Inner half of a clamping set that squeezes a steel sleeve onto a motor shaft. Datum: the outer ring's rear face, measured forward.
- Sleeve: 30 mm outside, 3 mm wall, to be pressed evenly.
- Outer ring: tapered bore, 5 degrees a side, 34.8 mm across at 13 mm and narrowing rearward. Ahead of it is a recess 56.6 mm across, from 13 to 20.5 mm.
- Six M6 threads in the ring on a 44 mm circle, from 0 degrees. Their screws pull this part in, about 5.8 kN each.
- The joint must hold 84 Nm with a wide margin, and come apart in the field.
- Greased, in gearbox oil, at up to 5,000 rpm.
- 2,000 a year.

It must close on the sleeve yet not bend under its screws. A 1.5 mm slit through one side lets the cone close, so nearly all the squeeze reaches the sleeve. The bore is 29.98 mm.

The screws pull on a flange, 56 mm across and 6 mm thick, at 22 mm radius, while the cone holds it at 17.5. Each 5.8 kN on that 4.5 mm lever bends an 18 mm wide strip of flange at about 240 MPa. I therefore use 42CrMo4, hardened and tempered, with a 0.8 mm radius where the flange meets the 2.5 mm thick root of the cone.

Six screws pull 35 kN, which the greased taper turns into about 185 kN of squeeze. At 5 degrees such a taper sticks, so two M6 threads between the screw holes, at 150 and 330 degrees, push the halves apart. The slit lies at 90 degrees, midway between two screws. The cone starts 1 mm ahead of the datum, which leaves it room to draw in.

CAD program (FreeCAD, mm):

```python
"""Clamp cone."""

import math
import FreeCAD as App
import Part
from FreeCAD import Vector

CLEAR = {3: 3.4, 4: 4.5, 5: 5.5, 6: 6.6}  # ISO 273 clearance holes
LEAD_IN = 0.5
RING_D = 60
RING_L = 20.5
CONE_FLANGE_D = 56
CONE_FLANGE_T = 6
CLAMP_PCD = 44
CLAMP_SCREWS = 6
JACK_TURN = 150
SLEEVE_D, CONE_D, CONE_ANGLE, CONE_ROOT_R, CONE_SINK, DRAW_GAP, SLIT_W, SLIT_TURN = 30, 35, 5, 0.8, 0.5, 1, 1.5, 90
SLEEVE_GRIP = 0.02
CONE_BORE = SLEEVE_D - SLEEVE_GRIP


def tan(angle):
    return math.tan(math.radians(angle))


def chamfered(corners):
    """The points of an outline whose corners are (r, z) or (r, z, chamfer)."""
    points = []
    for k, (r, z, *size) in enumerate(corners):
        if not size:
            points.append((r, z))
            continue
        for other in (corners[k - 1], corners[(k + 1) % len(corners)]):
            share = size[0] / math.hypot(other[0] - r, other[1] - z)
            points.append((r + (other[0] - r) * share, z + (other[1] - z) * share))
    return points


def turned(corners):
    """The half section of a turned piece."""
    points = [Vector(r, 0, z) for r, z in chamfered(corners)]
    return Part.Face(Part.makePolygon(points + points[:1]))


def circles(shape, *places):
    """The round edges at (radius, z)."""
    return [e for e in shape.Edges if isinstance(e.Curve, Part.Circle)
            and any(math.dist((e.Curve.Radius, e.Curve.Center.z), p) < 0.01 for p in places)]


def holes(radius, count, start=0):
    """Cutters for through holes on the clamp pitch circle."""
    drill = Part.makeCylinder(radius, RING_L + 2, Vector(CLAMP_PCD / 2, 0, -1))
    return [drill.rotated(Vector(0, 0, 0), Vector(0, 0, 1), start + k * 360 / count) for k in range(count)]


CONE_L = RING_L - CONE_SINK - CONE_FLANGE_T
CONE_TIP_D = CONE_D - 2 * CONE_L * tan(CONE_ANGLE)
CLAMP_CONE = [(CONE_BORE / 2, DRAW_GAP, 0.3), (CONE_TIP_D / 2 + DRAW_GAP * tan(CONE_ANGLE), DRAW_GAP, 0.3), (CONE_D / 2, CONE_L), (CONE_FLANGE_D / 2, CONE_L), (CONE_FLANGE_D / 2, CONE_L + CONE_FLANGE_T, 0.3),
              (CONE_BORE / 2, CONE_L + CONE_FLANGE_T, LEAD_IN)]

cone = turned(CLAMP_CONE).revolve(Vector(0, 0, 0), Vector(0, 0, 1), 360)
cone = cone.makeFillet(CONE_ROOT_R, circles(cone, (CONE_D / 2, CONE_L)))
cone = cone.cut(holes(CLEAR[6] / 2, CLAMP_SCREWS))
cone = cone.cut(holes(6 / 2, 2, JACK_TURN))  # M6, to push the rings apart
slit = Part.makeBox(RING_D, SLIT_W, RING_L, Vector(0, -SLIT_W / 2, 0))
cone = cone.cut(slit.rotated(Vector(0, 0, 0), Vector(0, 0, 1), SLIT_TURN))

result = cone.removeSplitter()
Part.show(result)
```
